We need half a float for an underwater robot that works down to 5 m: 40 a year. It is glued to its opposite half at the plane x = 0 and must displace 1.0 to 1.2 litres, as high up as possible.

Take z = 0 at its top and y = 0 at the inner face of the leg that it lies against, y running toward the hull.

Fixings: an M5 bolt through the leg at x = 80, z = −160, and an M5 screw from a plate above at x = 81, y = 82. The plate's underside is at z = 6. Under it lies the leg's top flange, which reaches in to y = 19, and to y = 45 beyond x = 67; its underside is at z = 3, and its nuts hang down to z = 1.

Below hangs a thruster, 97 mm across, its axis parallel to x at y = 93, z = −131. Screw ends hang down from y = 135 inward. Downward you may go to z = −230.

Any water that gets inside must drain, and any air must escape.

The room is an inverted L round the thruster, and the piece has to float. I rout it from rigid closed-cell foam, which needs no mould and holds 5 m of water.

The level limb is 130 mm deep and 60 mm thick, and clears the thruster by 22 mm. The upright limb is 38 mm thick, clears it by 6.5 mm, and reaches 219 mm down for the leg's bolt. The half is 96 mm wide.

Solid, it would displace 1.32 litres. A slot 20 mm wide and 68 mm long in the upright limb brings that to 1.09 litres. It is open at the bottom, so it floods and drains, and a 6 mm hole at the top lets the air out.

Foam can't bear a bolt's preload, so the bolt hole is 8.2 mm, for a metal sleeve. A 12 mm hole, 28 mm deep, takes a bonded stud for the upper screw. Outer corners are rounded, and six shallow grooves run in the top.

The model, in CadQuery:

```python
"""Right float. Half a float, from the glued seam at x = 0."""

import cadquery as cq

SHEET = 3
LEG_R = 325
LEG_HOLE_X = 80
FLOAT_HALF, FLOAT_TOP, FLOAT_H, FLOAT_DEEP = 96, 410, 219, 130
FLOAT_ARM, FLOAT_LEG = 60, 38  # thickness of the level and of the upright limb
FLOAT_CORNER, FLOAT_THROAT, FLOAT_EDGE = 8, 6.5, 4
FLOAT_FACE = LEG_R - SHEET
FLOAT_BOLT_Z = 250
FLOOD_W, FLOOD_HALF, FLOOD_ROOF, FLOOD_VENT_D, FLOOD_VENT = 20, 68, 50, 6, (30, 15)  # a flooded slot in the upright limb sets the buoyancy
FLUTE_W, FLUTE_DEEP, FLUTE_Y, FLUTE_PITCH, FLUTE_COUNT = 2, 1, (23, 49), 9, 6  # a row of grooves in the top of each half
FLUTES = [FLUTE_PITCH * (k + 1) for k in range(FLUTE_COUNT)]
SLEEVE_HOLE = 8.2
STUD_X = 81
STUD_R = 240
STUD_D = 12
STUD_SUNK = 28


def float_outline():
    """A float from the side: an inverted L, from its outer top corner inward and down."""
    throat = cq.selectors.NearestToPointSelector((FLOAT_LEG, -FLOAT_ARM, 0))
    return (
        cq.Sketch()
        .polygon([(0, 0), (0, -FLOAT_H), (FLOAT_LEG, -FLOAT_H), (FLOAT_LEG, -FLOAT_ARM), (FLOAT_DEEP, -FLOAT_ARM), (FLOAT_DEEP, 0), (0, 0)])
        .vertices(-throat)
        .fillet(FLOAT_CORNER)
        .reset()
        .vertices(throat)
        .fillet(FLOAT_THROAT)
        .reset()
    )


def flood_slot():
    """Seen from the seam; it runs out through the limb's lower end, where the water comes in and drains."""
    length = FLOAT_H + FLOOD_W - FLOOD_ROOF
    return cq.Workplane("YZ").center(FLOAT_LEG / 2, -FLOOD_ROOF - length / 2).slot2D(length, FLOOD_W, 90)


half = (
    cq.Workplane("YZ")
    .placeSketch(float_outline())
    .extrude(FLOAT_HALF)
    .faces(">X")
    .edges()
    .fillet(FLOAT_EDGE)
)
half = half.cut(flood_slot().extrude(FLOOD_HALF))

vent = cq.Workplane("XY").moveTo(*FLOOD_VENT).circle(FLOOD_VENT_D / 2).extrude(-(FLOOD_ROOF + FLOOD_W / 2))
half = half.cut(vent)  # lets the air out, under the leg's top flange

flutes = (
    cq.Workplane("XY")
    .pushPoints([(x, sum(FLUTE_Y) / 2) for x in FLUTES])
    .slot2D(FLUTE_Y[1] - FLUTE_Y[0] + FLUTE_W, FLUTE_W, 90)
    .extrude(-FLUTE_DEEP)
)
half = half.cut(flutes)

stud = cq.Workplane("XY").moveTo(STUD_X, FLOAT_FACE - STUD_R).circle(STUD_D / 2).extrude(-STUD_SUNK)
half = half.cut(stud)

sleeve = cq.Workplane("XZ").moveTo(LEG_HOLE_X, FLOAT_BOLT_Z - FLOAT_TOP).circle(SLEEVE_HOLE / 2).extrude(-FLOAT_LEG)
half = half.cut(sleeve)

result = half
```
